This body joins an insulator's ball to a conductor clamp, outdoors for 30 years. It must hold 70 kN along the ball's axis. Make 100,000 a year.

Datum: that axis, at the crown of the ball seat; heights run toward the clamp, sizes in mm.

- Ball: enters from the front. IEC 60120 size 16B: neck 19.2–20.8, entry at least 34.5 wide and 17–18.6 high, chamber at least 25 high, seat radius 23.
- Clamp: 16 pin at height 71.5, square to the entry direction. Fork ears reach 30 past its centre. Hole 20–20.5, thickness there 15.5–16.5.
- Spring clip: slides front to rear between heights 16.5 and 24.5, through a rear opening 16 wide. Its legs grip round edges 4 thick, with rear faces 23.9 behind the axis. Drawn back, its two loops (outside radius 3) centre 10.9 either side and 16.6 behind the axis, and must stop there under 250 N.

The seat is undercut behind its entry and the clip needs a recess inside, so I cast the body in sand round one core. Mouth and rear window carry that core on the parting, which is the middle plane of the tongue.

Ductile iron GJS-450-10 yields before it breaks. The tongue is 16 mm thick and 44 wide; beside the 20.25 hole about 368 mm² remain, so 70 kN gives 190 MPa against a yield of about 310. Side walls are 9 mm. The lips grow from 7.4 mm at the neck to 13 at the wall, where they bend most.

The rear window has two jaws of 2 mm radius. On the inner side of each, a 3.4 mm land, before its corner is rounded, stops a loop. The recess leaves 4 mm of wall.

Tongue edges have 4° of draft, the shoulders 3°, and floor, sill and latch face 1°. Hot-dip zinc protects the iron; the open cavity drains, and hole and socket are drawn with room for the coat. A pull test must confirm the 70 kN.

The model, in CadQuery:

```python
"""Body.

Z is the ball's axis and runs toward the clamp. It starts at the outer face of the lips,
5 mm before the crown of the seat, so heights here are 5 more than in the brief.
The ball enters along +Y.
"""

from math import cos, radians, sin, sqrt, tan
import cadquery as cq

BLOCK_R = 27  # half the width, and the radius of the rear
BLOCK_H = 39
MOUTH_Y = -25
MOUTH_FLAT = 13  # half width; where the core forms the upper rim, draft would lock it in its box
MOUTH_FALL = 0.5  # beyond that the face falls back, for draft
SHOULDER_SLOPE = 3
FOOT_R = 13
EDGE_R = 4
MOUTH_EDGE_R = 2.5
FLOOR_Z = 30.5
NECK_W = 20
ROOM_W = 35.5
CHAMBER_EASE = 0.4  # the chamber and the slot's round end are this much wider
ENTRY_H = 18  # floor to the crown of the lips' arc
CHAMBER_H = 25.5  # floor to the crown of the seat
SEAT_R = 23
BLEND_R = 3
FLOOR_R = 5
STEP_R = 2  # where the lips step down to the seat
CORE_DRAFT = 1  # on floor, sill and latch face
WINDOW_W = 16
WINDOW_H = 10  # at the parting; 9.5 at the jaws, over the zinc
WINDOW_R = 1  # along roof and sill
JAW_R = 2  # thinner than the clip's bends are wide, for the zinc and the casting's scatter
LATCH_Y = 23.9  # the outside of the jaws, on which the clip's tails stop
RECESS_W = 34  # 33 over its rounded corners and the zinc
RECESS_Y = 7  # where it is widest
RECESS_BACK = 3.4  # the land behind each jaw, on which a loop stops
RECESS_R = 3.2  # the wall behind it is 4 thick
TONGUE_T = 16
TONGUE_R = 22
TONGUE_Z = 78  # centre of the round end
TONGUE_TAPER = 5
TONGUE_DRAFT = 4
TONGUE_EDGE_R = 1
ROOT_R = 4
EYE_D = 20.25  # 20 over the zinc
EYE_Z = 76.5
EYE_CHAMFER = 0.5
PANEL_FOOT = (14, 45)  # half width and height of its lower corners
PANEL_HORN = (15, 63)  # and of its upper ones
PANEL_DIP_Z = 57  # its upper edge dips under the eye
PANEL_CORNER_R = 2.5
PANEL_DEPTH = 2.2
PANEL_DRAFT = 30
PANEL_EDGE_R = 1
STUB_Z = 60.5
STUB_L = 20
STUB_W = 9
STUB_H = 0.1
HOOK_ANGLE = 85  # the back of the loop lies flat behind the jaw


def tongue_half_width(z):
    return TONGUE_R / cos(radians(TONGUE_TAPER)) - (TONGUE_Z - z) * tan(radians(TONGUE_TAPER))


STUB_PLANE = cq.Plane((0, -tongue_half_width(STUB_Z), STUB_Z), (1, 0, 0), (0, -1, -tan(radians(TONGUE_TAPER))))
FLOOR_PLANE = cq.Plane((0, 0, FLOOR_Z), (1, 0, 0), (0, 0, 1)).rotated((0, CORE_DRAFT, 0))
SILL_PLANE = cq.Plane((0, 0, FLOOR_Z - WINDOW_H), (1, 0, 0), (0, 0, 1)).rotated((0, -CORE_DRAFT, 0))
SHOULDER_PLANE = cq.Plane((0, 0, BLOCK_H), (1, 0, 0), (0, 0, 1)).rotated((0, SHOULDER_SLOPE, 0))


def above(plane):
    """All the space over a plane that the part could fill."""
    size = 8 * BLOCK_R
    return cq.Workplane(plane).box(size, size, size, centered=(True, True, False))


def polar(start, length, angle):
    return (start[0] + length * cos(radians(angle)), start[1] + length * sin(radians(angle)))


def socket_section(height, ease=0):
    """Half the socket's section, from the floor out through the neck."""
    centre = FLOOR_Z - height + SEAT_R
    wall, middle, lip = [
        (x, centre - sqrt(SEAT_R**2 - x**2))
        for x in ((ROOM_W + ease) / 2, (ROOM_W + NECK_W) / 4, (NECK_W + ease) / 2)
    ]
    return (
        cq.Sketch()
        .segment(lip, (lip[0], -FOOT_R))
        .segment((lip[0], -FOOT_R), (0, -FOOT_R))
        .segment((0, -FOOT_R), (0, FLOOR_Z + 1))
        .segment((0, FLOOR_Z + 1), (wall[0], FLOOR_Z + 1))
        .segment((wall[0], FLOOR_Z + 1), wall)
        .arc(wall, middle, lip)
        .assemble()
        .vertices(cq.selectors.BoxSelector((1, 1, -1), (ROOM_W, FLOOR_Z, 1)))
        .fillet(BLEND_R)
    )


def half_socket():
    """The room for the ball: the entry, then the deeper chamber with its spherical seat."""
    entry = cq.Workplane("XZ").placeSketch(socket_section(ENTRY_H)).extrude(1 - MOUTH_Y)
    chamber = (
        cq.Workplane("XZ")
        .placeSketch(socket_section(CHAMBER_H, CHAMBER_EASE))
        .revolve(180, (0, 0, 0), (0, 1, 0))
        .rotate((0, 0, 0), (0, 0, 1), -90)
    )
    return (
        entry.union(chamber)
        .edges("%BSPLINE")
        .fillet(STEP_R)
        .cut(above(FLOOR_PLANE))
        .edges(cq.selectors.NearestToPointSelector((ROOM_W / 2, MOUTH_Y / 2, FLOOR_Z)))
        .fillet(FLOOR_R)
    )


def half_window(reach=1):
    """The room for the clip: the recess that takes its loops, and the window with its round jaw, to reach past the rear wall."""
    centre = (WINDOW_W / 2 + JAW_R, LATCH_Y - JAW_R)
    jaw = [polar(centre, JAW_R, angle) for angle in (90 + CORE_DRAFT, 180, 180 + HOOK_ANGLE)]
    latch = polar(jaw[0], (RECESS_W - WINDOW_W) / 2 - JAW_R, CORE_DRAFT)
    back = polar(jaw[2], RECESS_BACK, HOOK_ANGLE - 90)
    start = (RECESS_W / 2, RECESS_Y)
    outline = [
        jaw[2],
        back,
        start,
        (NECK_W / 2, 0),
        (0, 0),
        (0, BLOCK_R + reach),
        (RECESS_W / 2, BLOCK_R + reach),
        latch,
        jaw[0],
    ]
    plan = cq.Sketch().arc(*jaw)
    for p, q in zip(outline, outline[1:]):
        plan = plan.segment(p, q)
    plan = (
        plan.assemble()
        .vertices(cq.selectors.BoxSelector((NECK_W / 2 + 1, 1, -1), (RECESS_W, centre[1], 1)))
        .fillet(RECESS_R)
    )
    roof_edge, sill_edge = [
        cq.selectors.NearestToPointSelector((WINDOW_W / 2, centre[1], z)) for z in (FLOOR_Z, FLOOR_Z - WINDOW_H)
    ]
    return (
        cq.Workplane("XY", origin=(0, 0, FLOOR_Z + 1))
        .placeSketch(plan)
        .extrude(-WINDOW_H - 2)
        .cut(above(FLOOR_PLANE))
        .intersect(above(SILL_PLANE))
        .edges(roof_edge + sill_edge)
        .fillet(WINDOW_R)
    )


def half_tongue():
    root = (FLOOR_Z + BLOCK_H) / 2
    end_y, end_z = polar((0, TONGUE_Z), TONGUE_R, -TONGUE_TAPER)
    tongue = (
        cq.Workplane("YZ")
        .moveTo(-tongue_half_width(root), root)
        .lineTo(tongue_half_width(root), root)
        .lineTo(end_y, end_z)
        .threePointArc((0, TONGUE_Z + TONGUE_R), (-end_y, end_z))
        .close()
        .extrude(TONGUE_T / 2, taper=TONGUE_DRAFT)
        .faces(">X")
        .edges("not <Z")
        .fillet(TONGUE_EDGE_R)
    )

    # Marking panel
    horn, foot = [(-y, z) for y, z in (PANEL_HORN, PANEL_FOOT)]
    panel = (
        cq.Sketch()
        .segment(horn, foot)
        .segment(foot, PANEL_FOOT)
        .segment(PANEL_FOOT, PANEL_HORN)
        .arc(PANEL_HORN, (0, PANEL_DIP_Z), horn)
        .assemble()
        .vertices()
        .fillet(PANEL_CORNER_R)
    )
    pocket = (
        cq.Workplane("YZ", origin=(TONGUE_T / 2, 0, 0)).placeSketch(panel).extrude(-PANEL_DEPTH, taper=PANEL_DRAFT)
    )
    rim_and_bottom = cq.selectors.BoxSelector(
        (1, -PANEL_HORN[0], PANEL_FOOT[1] - 1), (TONGUE_T / 2 + 1, PANEL_HORN[0], PANEL_HORN[1])
    )
    return tongue.cut(pocket).faces("|X").edges(rim_and_bottom).fillet(PANEL_EDGE_R)


def make_casting():
    """The body before its eye is drilled. One half is drawn, and mirrored at the parting."""
    # Block
    body = (
        cq.Workplane("XY")
        .moveTo(0, BLOCK_R)
        .lineTo(0, MOUTH_Y)
        .lineTo(MOUTH_FLAT, MOUTH_Y)
        .tangentArcPoint((BLOCK_R, MOUTH_Y + MOUTH_FALL), relative=False)
        .lineTo(BLOCK_R, 0)
        .threePointArc(polar((0, 0), BLOCK_R, 45), (0, BLOCK_R))
        .close()
        .extrude(BLOCK_H + 1)
        .cut(above(SHOULDER_PLANE))
        .faces("<Z")
        .edges("not <X")
        .fillet(FOOT_R)
    )
    corner = cq.selectors.NearestToPointSelector((BLOCK_R, MOUTH_Y + MOUTH_FALL, (FOOT_R + BLOCK_H) / 2))
    body = body.edges(corner).add(body.faces(">Z").edges("not <X")).fillet(EDGE_R)

    # Socket, its rim rounded from the neck round the mouth; recess and window
    body = (
        body.cut(half_socket())
        .edges(cq.selectors.NearestToPointSelector((NECK_W / 3, NECK_W / 3, 0)))
        .fillet(MOUTH_EDGE_R)
        .cut(half_window())
    )

    # Tongue
    reach = tongue_half_width(BLOCK_H) + 1
    root = cq.selectors.BoxSelector((1, -reach, BLOCK_H - 1), (TONGUE_T / 2 + 1, reach, BLOCK_H))
    body = body.union(half_tongue()).edges(root).fillet(ROOT_R).mirror("YZ", union=True)

    # Stub of the gate
    stub = (
        cq.Workplane(STUB_PLANE)
        .workplane(offset=STUB_H - 1)
        .slot2D(STUB_L + 2, STUB_W + 2, 90)
        .extrude(1, taper=45)
    )
    return body.union(stub)


eye = cq.Workplane("YZ", origin=(0, 0, EYE_Z)).circle(EYE_D / 2).extrude(TONGUE_T, both=True)

result = (
    make_casting()
    .cut(eye)
    .edges(cq.selectors.BoxSelector((-TONGUE_T, -1, EYE_Z - 1), (TONGUE_T, 1, EYE_Z + 1)))
    .chamfer(EYE_CHAMFER)
)
```
